- Insulates a 400 V copper stem, 30 mm thick, where it leaves an oil tank through the cover, and forms the outer half of the seal.
- Datum: top of the cover, on the stem's axis. The cover is 8 mm thick with a 56 mm hole.
- Below: a flat seal 55/86 mm across, squeezed to 3 mm. Under the cover an inner insulator has a recess 57 mm wide, from z = −11 to −23 mm.
- Above: a 50 mm seal squeezed to 4 mm, under a metal cap 60 mm across. Seal, cap and nut take 25 mm in all, and a terminal clamp starts at z = 130 mm.
- Neighbouring stems stand 150 mm apart.
- The stem's nut clamps the stack lengthwise.
- Hot oil inside; damp, dusty air outside.
- 1,200 a year, four per tank.

Hot oil on one side and damp dust on the other, under lasting clamp force, suit glazed porcelain. It doesn't creep, and here it works in compression. The body is turned while green, then glazed and fired.

Firing shrinks the clay unevenly, so fits are loose. A 54 mm spigot enters the 56 mm hole, and a 33 mm bore clears the 30 mm stem. The spigot reaches z = −20 mm, 9 mm into the inner insulator's recess, so no straight gap leads from stem to cover.

The foot flange is 92 mm across and covers the 86 mm seal. The top face stands at z = 78 mm and is about 65 mm across, enough for the cap. Cap and nut then end at 103 mm, below the clamp.

One shed, 104 mm across, lengthens the path over a dirty surface and keeps 46 mm from its neighbour. The edges of flange and shed have radii of 2 to 4 mm, because sharp ones chip.

The model, in CadQuery:

```python
"""LV porcelain."""

import cadquery as cq

LV_HOLE = 56
LV_STEM = 30
LV_CONE_H = 75
BUSHING_SEAL = 3

foot, top = BUSHING_SEAL, BUSHING_SEAL + LV_CONE_H

# Corners (radius, z), revolved about z
cone = (
    cq.Workplane("XZ")
    .polyline([
        (0, -20),
        (LV_HOLE / 2 - 1, -20),
        (LV_HOLE / 2 - 1, foot),
        (46, foot),
        (46, foot + 18),
        (36, foot + 24),
        (36, top - 32),
        (52, top - 30),
        (52, top - 20),
        (34, top),
        (0, top),
    ])
    .close()
    .revolve(360, (0, 0, 0), (0, 1, 0))
)

# Upper shed, waist and foot rim
cone = cone.edges("%CIRCLE").filter(lambda e: e.Center().z > foot + 30).fillet(3)
cone = cone.edges("%CIRCLE").filter(lambda e: foot + 10 < e.Center().z < foot + 30).fillet(4)
cone = (
    cone.edges("%CIRCLE")
    .filter(lambda e: abs(e.Center().z - foot) < 0.01 and e.radius() > 40)
    .fillet(2)
)

cone = cone.faces(">Z").workplane(origin=(0, 0, top)).hole(LV_STEM + 3)

result = cone
```
